In a floor station a 7 kg battery pack comes down on four of these, which must centre it sideways and let it lie anywhere along a 14 mm stretch; two bays make eight a station, or 800 a year. The station's 12 mm plate has for each a flat-bottomed hole 8 mm across and 8 deep, with a 3.4 mm hole on through it, countersunk below for an M3 x 10 screw. Measured from the plate's top, the pack's painted underside must rest at 2 mm; its slots are 26 mm long and 14 wide with edges broken by 0.3, with 3.3 mm free above the underside, and since the pack lands one end first, a seat can take 35 N.

The seat is a body of revolution that painted metal slides and lands on, so I turn it from acetal, which is slippery and does not scratch.

A pad 16 mm across and 2 mm thick sets the height. The slot is 14 mm wide, so the pack bears only on the pad's two edges, about 6 mm² together. 35 N make 6 MPa there, roughly a tenth of what acetal stands.

On the pad a cone rises 3 mm, from 12 mm to 5 mm across. Its foot leaves the slot 1 mm a side and 26 - 12 = 14 mm along, as asked. Its narrow tip catches a pack that comes down up to 4.5 mm aside. Its top stays 0.3 mm below what lies above the slot.

A 7.8 mm peg, 7.9 mm long, enters the plate's hole. It ends just short of the bottom, so the screw pulls the pad down onto the plate. An M3 thread 7 mm deep takes the 6 mm of screw that pass the plate.

The model, in build123d:

```python
"""Seat. A pad with a cone, on a peg that a screw draws into the plate."""

from build123d import *

REST_D = 16
REST_T = 2
CONE_D, CONE_TIP, CONE_H = 12, 5, 3
PEG_HOLE, PEG_HOLE_DEEP = 8, 8
PEG_D, PEG_L, PEG_TAP = PEG_HOLE - 0.2, PEG_HOLE_DEEP - 0.1, 7
LEAD_IN = 0.5
PITCH = {3: 0.5, 4: 0.7, 5: 0.8, 6: 1, 8: 1.25}
DOWN = (Align.CENTER, Align.CENTER, Align.MAX)
X, Y, Z = Vector(1, 0, 0), Vector(0, 1, 0), Vector(0, 0, 1)


def facing(point, z_dir, x_dir=None):
    """A place whose z runs along z_dir."""
    return Plane(point, x_dir or (Y if abs(Vector(z_dir).X) > 0.9 else X), z_dir).location


def bore(d, depth):
    Cylinder(d / 2, depth, align=DOWN, mode=Mode.SUBTRACT)


def half_section(*points, rounds=None):
    """The face to revolve about z through points (r, z); rounds gives the radius at some of them."""
    with BuildSketch(Plane.XZ) as section:
        Polygon(*points, align=None)
        for point, radius in (rounds or {}).items():
            fillet(section.vertices().sort_by_distance(point)[0], radius)
    return section.sketch


def tapped(d, depth):
    """A blind thread, and the tap drill's hole beyond it."""
    bore(d, depth)
    bore(d - PITCH[d], depth + 3 * PITCH[d])


with BuildPart() as seat:
    peg, top = PEG_D / 2, REST_T + CONE_H
    revolve(half_section((0, -PEG_L), (peg - LEAD_IN, -PEG_L), (peg, LEAD_IN - PEG_L), (peg, 0), (REST_D / 2, 0), (REST_D / 2, REST_T),
                         (CONE_D / 2, REST_T), (CONE_TIP / 2, top), (0, top)), Axis.Z)
    with Locations(facing((0, 0, -PEG_L), -Z)):
        tapped(3, PEG_TAP)

result = seat.part
```
